At the elbow of a serving robot's arm, the forearm swings through 55 degrees on this pin. Measure from the forearm bar's inner face: a polymer bush with a 14 mm bore fills the bar, which is 8 mm thick, and ends with its flange at 9 mm. The upper arm's steel link lies from 9.5 to 17.5 mm and has a 10 mm bore; the pin must be fixed in it and must not turn. The arm's outer cover is drawn against the pin's end at 25 mm by an M5 screw. On the inner side, the eye of a rod, 17 mm across, moves 23 mm from the pin's axis. Leaning on the tray loads the bush with 2.1 kN. Fifty a year are wanted, for dry running indoors.

The pin is held at one end only, so bending decides. With the load in the middle of the 8 mm bar, 2.1 kN x 5.5 mm = 11.6 N m, which is 118 MPa in the 10 mm shank. I turn it from 42CrMo4 bar that is sold hardened and tempered, so no heat treatment follows, and blacken it.

The 13.95 mm journal is 10 mm long and ends in a shoulder on the link. An M10 x 1 thin nut pulls that shoulder tight, so the pin is fixed while the forearm keeps about 0.5 mm of float at each side. Pressure on the bush is 2,100 / (14 x 8) = 19 MPa.

The 20 mm head stays 4.5 mm from the rod's eye. Two flats 17 mm apart let a spanner hold it while the nut is tightened. The outer end has an M5 thread for the cover.

The part in CadQuery (millimetres):

```python
"""Elbow pin. It lies along z, which runs outward; the forearm bar's inner face is at z = 205."""

import cadquery as cq

SHAFT_END = 230
LINK_X = 214.5
LINK_T = 8
FORE_X = 205
ELBOW_BUSH = (14, 16)  # bore, outside
ELBOW_HEAD = (20, 4, 17)  # of the pin: diameter, height, across its flats
PITCH = {3: 0.5, 4: 0.7, 5: 0.8, 6: 1.0, 8: 1.25}
ELBOW_PIN = [(ELBOW_HEAD[0] - 1, FORE_X - 0.5 - ELBOW_HEAD[1]), (ELBOW_HEAD[0], FORE_X - ELBOW_HEAD[1]), (ELBOW_HEAD[0], FORE_X - 0.5), (ELBOW_BUSH[0] - 0.05, FORE_X - 0.5),
             (ELBOW_BUSH[0] - 0.05, LINK_X - 0.2), (ELBOW_BUSH[0] - 0.45, LINK_X), (10, LINK_X), (10, SHAFT_END - 0.7), (8.6, SHAFT_END)]
ELBOW_RELIEF = (8.6, LINK_X + LINK_T - 2, LINK_X + LINK_T)


def blind_thread(body, size, depth):
    body = body.faces(">Z").workplane(origin=(0, 0, SHAFT_END)).hole(size, depth)
    return body.faces(">Z").workplane(origin=(0, 0, SHAFT_END)).hole(size - PITCH[size], depth + 3 * PITCH[size])


def spin(outside, grooves=()):
    """Revolves an outline of diameters about z, and sinks the grooves (diameter, from, to) into its outside."""
    half = [(d / 2, z) for d, z in [*outside, (0, outside[-1][1]), (0, outside[0][1])]]
    body = cq.Workplane("XZ").polyline(half).close().revolve(360, (0, 0, 0), (0, 1, 0))
    for d, z0, z1 in grooves:
        body = body.cut(cq.Workplane("XY", origin=(0, 0, z0)).circle(d).circle(d / 2).extrude(z1 - z0))
    return body


pin = spin(ELBOW_PIN, grooves=[ELBOW_RELIEF])
pin = pin.intersect(cq.Workplane("XY").box(2 * ELBOW_HEAD[0], ELBOW_HEAD[2], SHAFT_END, centered=(True, True, False)))
pin = blind_thread(pin, 5, 8)

result = pin
```
